This is the level deck of an underwater vehicle's stern frame. One is used above and one, turned over, below: 4 a year. x runs aft from the front frame's rear face, y from the centreline.

It joins that face to the tail frame at x = 405, both titanium. Side blocks lie against y = ±200. From each side an M10 bolt enters level at x = 386, and a lug stands at x = 42. Upright tunnels, 144 across, pass at x = 159, y = ±200. Two M6 screws hold one of them at x = 111 and 207, y = −128; two more hold a cross tunnel at x = 256 and 352, y = −54. Block feet take M10 bolts at x = 34 and 364, y = ±110. A sonar log at x = 86 needs four M8 screws on a 96 circle, two 6 mm dowels and a way for its 15 mm plug.

The tail beyond weighs about 60 kg, lifted at 2 g. Sea water.

The level bolts decide the thickness: an M10 thread in the edge of a 20 mm plate has 5 of metal on either side. Strength asks for less. The tail's 1,180 N is shared by two plates, and each bends flatwise between its welds. At the row of windows, where 130 of the width is left, that comes to about 9 MPa.

So weight can go. Four windows are cut, and the middle one of the rear row sits 15 off-centre, which leaves a 55 wide strip for the cross tunnel's screws. Each upright tunnel gets a half round of 73 radius, 1 clear of it.

I laser-cut it in titanium grade 2, to weld to its frame and stand the sea. Holes and threads follow after welding, so that heat doesn't move them. The screw pattern is one-sided, and turning the plate over brings it to the other tunnel below.

The part in FreeCAD (millimetres):

```python
"""Stern plate. Here x runs aft from the vehicle's nose: the front frame's rear face, the brief's x = 0, lies at 2986."""

import math
import FreeCAD as App
import Part
from FreeCAD import Vector

SIDE_Y = 200  # inner face of the side blocks
TAIL_SEAM = 3411
RAIL_Z, LUG_X, LUG_Z = 94, 3028, 142
STERN_BOLTS = [(x, s * z) for x, z in ((LUG_X, LUG_Z), (3372, RAIL_Z)) for s in (1, -1)]
STERN_FEET = (3020, 3350)
FOOT_Y = 110
PLATE = 20
BULKHEADS_X = (836, 2956)
MID_X = sum(BULKHEADS_X) / 2
TUNNEL_D = 144
TUNNEL_Y = SIDE_Y
STERN_VERTICAL_X = 3145
STERN_LATERAL_X = 3290
RING_SCREW = (48, 72, 54)
SENSOR_PCD, SENSOR_DOWEL, SENSOR_WAY = 96, 6, 30  # four M8 screws and two dowels, round a hole for the plug
DOPPLER_X = 3072
PITCH = {3: 0.5, 4: 0.7, 5: 0.8, 6: 1, 8: 1.25, 10: 1.5, 12: 1.75}
TAP_DRILL = {3: 2.5, 4: 3.3, 5: 4.2, 6: 5, 8: 6.8, 10: 8.5, 12: 10.2, 20: 18.5, 24: 22.5}  # M20 and M24 are of 1.5 pitch
CLEAR = {3: 3.4, 4: 4.5, 5: 5.5, 6: 6.6, 8: 9, 10: 11, 12: 13.5}
Y = Vector(0, 1, 0)
Z = Vector(0, 0, 1)
BOTH = (1, -1)
FLANGES_X = (BULKHEADS_X[0] - PLATE, BULKHEADS_X[1] + PLATE, TAIL_SEAM - PLATE / 2)


def plain(at, along, d, depth, blind=False):
    """The cutters of a drilled hole; blind ones end in the drill's point."""
    cutters = [Part.makeCylinder(d / 2, depth, at, along)]
    if blind:
        cutters.append(Part.makeCone(d / 2, 0, 0.3 * d, at + along * depth, along))
    return cutters


def tapped(at, along, m, thread, blind=False):
    cutters = plain(at, along, m, thread)
    if blind:
        cutters += plain(at, along, TAP_DRILL[m], thread + 3 * PITCH[m], blind=True)
    return cutters


def countersink(at, along, d, sink):
    return Part.makeCone(sink / 2, d / 2, (sink - d) / 2, at, along)


def sunk(at, along, m, depth):
    """For a countersunk screw to ISO 10642."""
    return plain(at, along, CLEAR[m], depth) + [countersink(at, along, CLEAR[m], round(2.24 * m, 2))]


def reamed(at, along, d, depth):
    cutters = plain(at, along, d, depth)
    if d > 5:
        cutters.append(countersink(at, along, d, d + 1))
    return cutters


def ring_of(r, count, start=0):
    return [App.Rotation(Z, start + 360 * k / count).multVec(Vector(r, 0, 0)) for k in range(count)]


SENSOR_SCREWS, SENSOR_DOWELS = ring_of(SENSOR_PCD / 2, 4, 45), ring_of(SENSOR_PCD / 2, 2)


def deck_plate_holes(edge_bolts, feet, lateral, vertical, flange):
    """One pattern serves the upper plate and, turned over, the lower one; a driver reaches the sensor's screws through the upper one's holes."""
    top = PLATE / 2
    ring_y = (TUNNEL_Y - RING_SCREW[1]) * math.copysign(1, MID_X - vertical)
    centre = Vector(flange, 0, top)
    holes = [
        *[tapped(Vector(x, s * y, 0), Y * -s, 10, 23, blind=True) for x, y in edge_bolts for s in BOTH],
        *[tapped(Vector(x, s * FOOT_Y, top), -Z, 10, PLATE) for x in feet for s in BOTH],
        *[sunk(Vector(lateral + s * RING_SCREW[0], -RING_SCREW[2], top), -Z, 6, PLATE) for s in BOTH],
        *[sunk(Vector(vertical + s * RING_SCREW[0], ring_y, top), -Z, 6, PLATE) for s in BOTH],
        *[plain(p + centre, -Z, CLEAR[8], PLATE) for p in SENSOR_SCREWS],
        *[reamed(p + centre, -Z, SENSOR_DOWEL + 0.1, PLATE) for p in SENSOR_DOWELS],
    ]
    return [cutter for hole in holes for cutter in hole]


STERN_PLATE_HOLES = deck_plate_holes([(STERN_BOLTS[2][0], SIDE_Y)], STERN_FEET, STERN_LATERAL_X, STERN_VERTICAL_X, DOPPLER_X)


def window(x, y, length, width, r):
    """A block with rounded corners, centred on x and y, as thick as the plate."""
    block = Part.makeBox(length, width, PLATE, Vector(x - length / 2, y - width / 2, -PLATE / 2))
    return block.makeFillet(r, [e for e in block.Edges if e.BoundBox.ZLength > PLATE / 2])


def make_stern_plate():
    bottom = -PLATE / 2
    plate = Part.makeBox(
        FLANGES_X[2] - FLANGES_X[1] - PLATE, 2 * SIDE_Y, PLATE, Vector(FLANGES_X[1] + PLATE / 2, -SIDE_Y, bottom)
    )
    openings = [
        *[Part.makeCylinder(TUNNEL_D / 2 + 1, PLATE, Vector(STERN_VERTICAL_X, s * TUNNEL_Y, bottom)) for s in BOTH],
        Part.makeCylinder(SENSOR_WAY / 2, PLATE, Vector(DOPPLER_X, 0, bottom)),
        window(STERN_VERTICAL_X + 35, 0, 70, 180, 15),
        *[window(STERN_LATERAL_X - 15, y, 80, 90, 15) for y in (130, -130, 15)],  # lightening windows
    ]
    return plate.cut(openings).cut(STERN_PLATE_HOLES).removeSplitter()


result = make_stern_plate()
Part.show(result)
```
